Where a robot arm rises through a kiosk's counter there is an open ring that coffee must not enter. Close it with something customers can look at. Datum is the arm's upright axis at the counter's surface.

The hole in the counter is 166 mm across, and the arm's neck in it is 116. A foam gasket, squeezed to 1 mm, will lie between your piece and the counter and hug the neck. The counter has 9 mm holes on a 200 circle, at 45° to the kiosk's axes. Through them M5 countersunk screws, 50 long, reach threads in a steel plate whose top lies 30 below the counter and which is 15 thick. The lower edge of the arm's first rubber joint band is 12.5 above the counter, so stay under it.

The arm's loads go elsewhere. The surface is wiped wet every day; 50 are wanted a year.

This is a lid that presses a gasket, in full view and often wet, so it is polished 304 stainless, laser cut from 8 mm plate.

At 230 mm it laps the counter's hole by 32 mm all round, which leaves room for the screws on their 200 circle. The 117 mm bore clears the neck by 0.5 mm a side, and the foam below closes that gap.

On 1 mm of foam its top stands 9 mm above the counter, 3.5 below the band. Eight millimetres let the M5 heads sink flush and leave about 5 mm of metal under their cones, so the disc presses evenly between the four screws. The 50 mm screws then hold 11 mm deep in the plate. The outer top edge has a 4 mm radius, so a cloth runs over it.

The model, in CadQuery:

```python
"""Mounting disc. z = 0 is its underside, 1 mm above the counter's surface."""

import cadquery as cq

CLEAR = {3: 3.4, 4: 4.5, 5: 5.5, 6: 6.6, 8: 9}
SUNK_HEAD = 2.24  # ISO 10642, times the thread
DISC_D, DISC_BORE, DISC_T, DISC_EDGE, DISC_PCD = 230, 117, 8, 4, 200

result = (
    cq.Workplane("XY")
    .circle(DISC_D / 2)
    .extrude(DISC_T)
    .edges(">Z")
    .fillet(DISC_EDGE)
    .faces(">Z")
    .workplane(origin=(0, 0, DISC_T))
    .hole(DISC_BORE)
    .polarArray(DISC_PCD / 2, 45, 360, 4)
    .cskHole(CLEAR[5], SUNK_HEAD * 5, 90)
)
```
